- Stops a long compression spring from buckling between the two handles of a cable cutter.
- Datum: axis of a 4 mm cross pin in the moving handle, on which the guide swings.
- Other end: a 5.4 mm hole in the fixed handle's 2 mm web. The guide slides through it, tilted 11 to 14° from the hole's axis, tip down.
- Pin to hole: 36.1 mm with the handles open, 24.0 mm with them shut. The guide must never leave the hole.
- Spring: 8.5 mm outside, 6.5 mm inside, about 14 mm long when solid. It pushes from the guide to the web with 17 to 40 N.
- Space between the moving handle's cheeks: 10 mm.
- Behind the web, an 8.5 mm post stands 13.4 mm in and 4.7 mm above the hole's centre.
- Greased; 10,000 a year.

The loads are small and all the motion lies in one plane, so a flat blanking does the job: 3 mm S355, with the 4.1 mm eye drilled, then tumbled and blackened.

The stem is 3.5 mm wide. Tilted by 14° through a 2 mm web it needs 4.1 mm of height, and the 5.4 mm hole offers 4.5 mm at the stem's corners. It also passes freely inside the spring.

The guide reaches 41 mm from the eye. With the handles open, nearly 5 mm is still past the web's near face, so it stays threaded. With them shut, 17 mm goes through. On the way it passes the post with at least 1.2 mm to spare.

The head is 10.5 mm wide, and its shoulders, 6 mm from the eye, carry the spring. That leaves the spring 18 mm at its shortest, above its solid length.

The part in CadQuery (millimetres):

```python
"""Spring guide."""

import cadquery as cq

GUIDE_T, GUIDE_HEAD, GUIDE_NECK, GUIDE_W, GUIDE_L = 3, 10.5, 6, 3.5, 41
GUIDE_EYE_D = 4.1

head, stem = GUIDE_HEAD / 2, GUIDE_W / 2
# corners of one side (x, y, radius)
side = [(-head, -head, head - 0.5), (GUIDE_NECK, -head, 1), (GUIDE_NECK, -stem, 0.6), (GUIDE_L, -stem, stem - 0.5)]
corners = [*side, *[(x, -y, r) for x, y, r in reversed(side)]]

guide = (
    cq.Workplane("XY")
    .workplane(offset=-GUIDE_T / 2)
    .polyline([(x, y) for x, y, r in corners])
    .close()
    .extrude(GUIDE_T)
)
for x, y, r in corners:
    guide = guide.edges("|Z").edges(cq.selectors.NearestToPointSelector((x, y, 0))).fillet(r)

guide = guide.faces(">Z").workplane(origin=(0, 0, 0)).hole(GUIDE_EYE_D)

result = guide
```
